A swivelling stem on an exhaust clamp is made of two half-tubes, and something must hold their free end together and give the tightening nut a seat. That is this part.

The closed stem is 10 mm outside and 7 mm inside, with its end face square to the axis and its outer corner rounded to 0.3 mm. Taking that end face as datum, a 6.35 mm bolt comes straight out along the centreline and carries a hex nut 11.1 mm across flats. The nut turns against this part under 4.7 kN, or up to 6.8 kN when the thread has been greased.

It must stay on when the nut is backed off, with the clamp shaking at up to 350 °C in salt spray. Quantity is 50,000 a year, at the lowest cost you can manage.

A drawn cup does both jobs in one piece: its wall holds the halves together and its floor seats the nut. I use 1.2 mm 304 strip, which draws well and resists the salt.

The bore is 9.9 mm, a 0.1 mm press fit on the 10 mm stem. The nut's load only pushes it further home. At 6.5 mm overall the cup grips a little over 5 mm of stem.

The floor matters most. With an inside corner of one thickness, the flat would be only 7.5 mm across, barely wider than the stem's 7 mm bore. The corner is therefore restruck to 0.3 mm inside, which leaves a flat 9.3 mm across, backed by the stem. Less the 6.6 mm hole, the nut has 33.7 mm²: 139 MPa at 4.7 kN and about 200 MPa at 6.8 kN.

The hole is pierced after drawing, so that it stays round, and clears the bolt by 0.25 mm.

The model, in FreeCAD:

```python
"""Trunnion cap, mouth up: the nut seats at z = 0, and the stem's end face beds on the floor at z = 1.2."""

import FreeCAD as App
import Part
from FreeCAD import Vector

TRUNNION_D = 10
CAP_T, CAP_L, CAP_HOLE, CAP_GRIP = 1.2, 6.5, 6.6, 0.1
CAP_BEND = 0.3  # restruck, so that the nut has a flat seat right over the stem's wall


def rounded_plug(radius, z, bend):
    """Cylinder from z up to the mouth, with its bottom edge rounded."""
    plug = Part.makeCylinder(radius, CAP_L - z, Vector(0, 0, z))
    bottom = [e for e in plug.Edges if e.BoundBox.ZMax < z + 0.01]
    return plug.makeFillet(bend, bottom)


bore_r = (TRUNNION_D - CAP_GRIP) / 2

cap = rounded_plug(bore_r + CAP_T, 0, CAP_BEND + CAP_T)
cap = cap.cut(rounded_plug(bore_r, CAP_T, CAP_BEND))
cap = cap.cut(Part.makeCylinder(CAP_HOLE / 2, CAP_L))

result = cap
Part.show(result)
```
